A 1.2 kg servo motor with a 60 mm frame hangs from this plate on a robot's elbow and drives a toothed belt, which must be tensioned by shifting the motor 1.5 mm each way along the belt. From the motor axis, the driven pulley lies 112.1 mm away at 156°, and the housing offers M5 threads at radius 47 at −90°, 0° and 90°, round a belt opening of radius 33; the motor has a Ø50 spigot and a 7 mm flange with four holes for M5 on Ø70. An 8 mm air tube in an Ø11 grommet passes at (−14.4, 41.6) mm, a fixed cover ends 41 mm from the axis on the pulley's side, peak belt pull is about 100 N, and 400 are needed a year.

The plate has to hold the motor, close the belt room and slide. Three slots, 6 mm wide and 9 long, all point along the belt at 156°, so the motor moves straight toward or away from the driven pulley. The edge beside the fixed cover stands 1.5 mm off it, exactly the slide. A plain edge would leave a slit of 1.5 mm across the belt room, or 3 mm with the motor drawn fully back, to be filled with silicone after each tensioning. So a lip 3 mm thick runs on 6 mm from the edge, under the cover, and still laps it by 3 mm with the motor fully back. The room's mouth is at most 87 mm wide under the lip, which is 94 mm wide, so both its ends lie on the housing.

The cover goes on after the plate and comes off before it. Its designer is asked for a pocket in its inner face, centred on the belt: 96 mm wide, 7 mm in from the edge and 3.3 mm deep. That leaves 0.3 mm of play over the lip and 1 mm at each end, with no straight way in, and the motor can be shifted with nothing to cut free. Without the pocket the cover would ride up 3 mm on the lip, so the plate is not ordered until the cover's drawing has it.

An M5 screw head over a slot would dig into aluminium. There is room round each slot for a 15 mm heavy washer, which spreads about 6.5 kN over 130 mm², or 50 MPa.

The plate is 8 mm 6061, laser-cut with its slots and holes, and milled down to 3 mm at the lip from the motor's side. That thickness gives the motor's M5 × 14 screws 7 mm of thread after they pass the flange, and it needs no nuts in the belt room. The Ø50.3 hole centres the spigot with a little play, since the belt sets the final position anyway.

CAD program (CadQuery, mm):

```python
"""Roll motor plate. The motor's axis stands at y = 102.4, z = 134.4, with 0° along +y and 90° along +z.
The plate lies on the housing at x = 0, and the motor on the plate at x = -8."""

import math
import cadquery as cq


def polar(r, angle, at=(0, 0)):
    return at[0] + r * math.cos(math.radians(angle)), at[1] + r * math.sin(math.radians(angle))


def ring(count, d, start=0.0, at=(0, 0)):
    return [polar(d / 2, start + 360 * k / count, at) for k in range(count)]


ELBOW_Z = 180
ROLL = (0, ELBOW_Z)
MOTOR_SPIGOT = 50
MOTOR_PCD = 70
MOTOR_SCREW = 5
ROLL_COVER = 8
ROLL_CENTRES = 112.1
ROLL_MOTOR_TURN = -24
ROLL_MOTOR = polar(ROLL_CENTRES, ROLL_MOTOR_TURN, ROLL)
AIR_WAY = 11
AIR_OUTLET = (88, 176)
SLIDE = 1.5


def outline(plane, circles):
    """The wire that a string takes anticlockwise round circles (u, v, r)."""
    following = circles[1:] + circles[:1]
    turns = [
        math.degrees(math.atan2(q - v, p - u) - math.acos((r - s) / math.hypot(p - u, q - v)))
        for (u, v, r), (p, q, s) in zip(circles, following)
    ]
    wire = plane.moveTo(*polar(circles[0][2], turns[-1], circles[0][:2]))
    for k, (u, v, r) in enumerate(circles):
        sweep = (turns[k] - turns[k - 1]) % 360
        p, q, s = following[k]
        wire = (
            wire.threePointArc(polar(r, turns[k] - sweep / 2, (u, v)), polar(r, turns[k], (u, v)))
            .lineTo(*polar(s, turns[k], (p, q)))
        )
    return wire.close()


ROLL_COVER_SCREWS = [polar(47, a, ROLL_MOTOR) for a in (-90, 0, 90)]


def on_belt(ahead, aside, at=ROLL):
    """A place measured along the roll belt, toward its motor."""
    return polar(aside, ROLL_MOTOR_TURN + 90, polar(ahead, ROLL_MOTOR_TURN, at))


SLOT_WASHER_D = 15  # DIN 7349: it bridges the slot, and bears on the plate with 50 MPa

ears = [(*at, SLOT_WASHER_D / 2 + SLIDE) for at in ROLL_COVER_SCREWS]
shape = [(*on_belt(75.5, 53), 3), (*on_belt(75.5, -60), 3), ears[0], (*ROLL_MOTOR, 46), ears[1], (*ROLL_MOTOR, 46)]

plate = (
    outline(cq.Workplane("YZ", origin=(-ROLL_COVER, 0, 0)), shape)
    .pushPoints(ring(4, MOTOR_PCD, 45, ROLL_MOTOR))
    .circle(MOTOR_SCREW / 2)
    .pushPoints([ROLL_MOTOR])
    .circle((MOTOR_SPIGOT + 0.3) / 2)
    .pushPoints([AIR_OUTLET])
    .circle(AIR_WAY / 2)
    .pushPoints(ROLL_COVER_SCREWS)
    .slot2D(2 * SLIDE + 6, 6, ROLL_MOTOR_TURN)
    .extrude(ROLL_COVER)
)

# The lip lies on the housing and runs on 6 mm from the edge, into a pocket under the fixed cover
LIP_T = 3
lip = [(*on_belt(ahead, aside), 3) for ahead, aside in ((69.5, -44), (73, -44), (73, 44), (69.5, 44))]

result = plate.union(outline(cq.Workplane("YZ", origin=(-LIP_T, 0, 0)), lip).extrude(LIP_T))
```
